- Joins a drone's arm tube to its fold hinge; 1,200 a year.
- Datum: tube axis directly above the hinge axis; x outward. The hinge axis is 4.5 mm lower.
- Tube: 30 mm outside, starting at x 19. It must come out for repair. An M3 bolt in a 5 mm sleeve crosses it at x 30.
- Hinge fork: 30.4 mm between cheeks. Two plain bushes, 8 mm outside, with 1 mm flanges.
- Fork floor: level, 9.5 mm below the hinge axis, reaching outward to 8.6 mm inboard of it (7.0 mm on two arms of the six). The arm rests there when raised 6°, and folds down 90° (79° on those two).
- Lock pin: 6 mm, lying across, 17 mm inboard of the hinge and 11 mm above it. It withdraws 7.5 mm inward and must take up wear.
- Three 3.3 mm leads run from the tube over the hinge.
- Load: 38 N m, lifting the arm. Chemical mist.

Everything here turns on one short lever: 38 N m has to leave through a toe behind the hinge. I mill tongue, toe and tube sleeve in one piece of 6061, so that no joint lies in that path.

The 28 mm tongue plus two flanges fills 30 mm of the fork. The toe's underside is level when the arm is 6° up. A 14 mm slot below and the 20 mm lead bore above it split the toe into two prongs, which swing past the leads. They are 7 mm wide at the foot, but the bore thins them to 4 mm at the height of the tube's axis. Its top is a 6° ramp, so the lock pin wedges it down and follows wear. The toe ends at a radius of 22 mm and passes the withdrawn pin with about 1.8 mm to spare.

The sleeve is 34 mm outside with a 30.1 mm seat. A 1 mm sawn slit and an M3 pinch screw in a lug below close it on the tube, and loosen for repair.

CAD program (build123d, mm):

```python
"""Arm socket."""

import math
from collections import namedtuple
from build123d import *

PIVOT_DROP = 4.5
DIHEDRAL = 6
TOE_R, TOE_DROP, TOE_TOP = 22, 9.5, 8
TOE_SLOT = 14  # the toe is a fork, and swings past the leads
RAMP = 6
RAMP_END = -10
LOCK_X = -17
BUSH_D = 8
ARM_D = 30
ARM_FROM = 19
TONGUE_W, TONGUE_TOP, SLEEVE_D, SLEEVE_FROM, SLEEVE_TO, SOCKET_BORE = 28, 15, 34, 17, 50, 20
SOCKET_SEAT_D = ARM_D + 0.1
LUG_W, LUG_DROP, SLIT, SAW_D, SAW_END = 14, 24, 1, 40, (36, -34)
CROSS_BOLT_X, PINCH_SCREW = 30, (43, -20)
ARM_SLEEVE_D = 5  # keeps the cross bolt from crushing the tube
X, Y, Z = Vector(1, 0, 0), Vector(0, 1, 0), Vector(0, 0, 1)
UP = (Align.CENTER, Align.CENTER, Align.MIN)
PITCH = {3: 0.5, 4: 0.7, 5: 0.8}
CLEAR = {3: 3.2, 4: 4.2, 5: 5.2}


def facing(at, z, x=None):
    return Location(Plane(origin=at, z_dir=z, x_dir=x))


Hole = namedtuple("Hole", "at along d depth tap tap_depth ream", defaults=(0, 0, 0))


def tapped(at, along, size, deep, through=False):
    core = round(size - PITCH[size], 1)
    return Hole(at, along, core, deep + (1.5 if through else 3 * PITCH[size]), size, deep + through * 1.5)


def rod(d, length, at=(0, 0, 0), along=Z, mode=Mode.ADD):
    with Locations(facing(at, along)):
        Cylinder(d / 2, length, align=UP, mode=mode)


def bore(d, length, at=(0, 0, 0), along=Z):
    rod(d, length, at, along, Mode.SUBTRACT)


def drill(holes):
    for hole in holes:
        bore(hole.ream or hole.d, hole.depth, hole.at, hole.along)
        if hole.tap:
            bore(hole.tap, hole.tap_depth, hole.at, hole.along)


SOCKET_HOLES = [
    Hole((CROSS_BOLT_X, SLEEVE_D / 2, 0), -Y, ARM_SLEEVE_D + 0.1, SLEEVE_D + 1),
    Hole((PINCH_SCREW[0], LUG_W / 2, PINCH_SCREW[1]), -Y, CLEAR[3], LUG_W / 2),
    tapped((PINCH_SCREW[0], -LUG_W / 2, PINCH_SCREW[1]), Y, 3, LUG_W / 2 - 0.5, through=True),
]

with BuildSketch() as toe:  # drawn level, about the pivot
    ramp = [(x, TOE_TOP + (x - LOCK_X) * math.tan(math.radians(RAMP))) for x in (RAMP_END, -30)]
    Polygon((0, -TOE_DROP), (0, 21), (-3.5, 21), *ramp, (-30, -TOE_DROP), align=None)
    fillet([v for v in toe.vertices() if abs(v.X - RAMP_END) < 0.1], 5.5)
    Circle(TOE_R, mode=Mode.INTERSECT)
with BuildPart() as socket:
    with BuildSketch(Plane.XZ):
        with Locations(Pos(0, -PIVOT_DROP) * Rot(0, 0, -DIHEDRAL)):
            add(toe.sketch)
        with Locations((0, -PIVOT_DROP)):
            Circle(TOE_DROP)
        with Locations((0, -PIVOT_DROP - TOE_DROP)):
            Rectangle(SLEEVE_FROM, PIVOT_DROP + TOE_DROP + TONGUE_TOP, align=(Align.MIN, Align.MIN))
        with Locations((0, TONGUE_TOP)):
            Rectangle(TOE_R, TOE_R, align=(Align.CENTER, Align.MIN), mode=Mode.SUBTRACT)
    extrude(amount=TONGUE_W / 2, both=True)
    with BuildSketch(Plane.YZ.offset(SLEEVE_FROM)) as sleeve:
        Circle(SLEEVE_D / 2)
        Rectangle(LUG_W, LUG_DROP, align=(Align.CENTER, Align.MAX))
        fillet([v for v in sleeve.vertices() if abs(abs(v.X) - LUG_W / 2) < 0.1 and v.Y > 1 - LUG_DROP], 4.2)
    extrude(amount=SLEEVE_TO - SLEEVE_FROM)
    bore(SOCKET_SEAT_D, SLEEVE_TO, (ARM_FROM, 0, 0), X)
    bore(SOCKET_BORE, 100, (-50, 0, 0), X)
    Box(2 * TOE_R, TOE_SLOT, LUG_DROP, align=(Align.MAX, Align.CENTER, Align.MAX), mode=Mode.SUBTRACT)
    with Locations(facing((SLEEVE_TO, 0, 0), -X)):
        Cone(ARM_D / 2 + 0.5, ARM_D / 2 - 0.5, 1, align=UP, mode=Mode.SUBTRACT)
    bore(BUSH_D, 40, (0, -20, -PIVOT_DROP), Y)
    with BuildSketch(Plane.XZ):
        with Locations((SAW_END[0] + 20, SAW_END[1])):
            SlotCenterToCenter(40, SAW_D)
    extrude(amount=SLIT / 2, both=True, mode=Mode.SUBTRACT)
    drill(SOCKET_HOLES)

result = socket.part
```
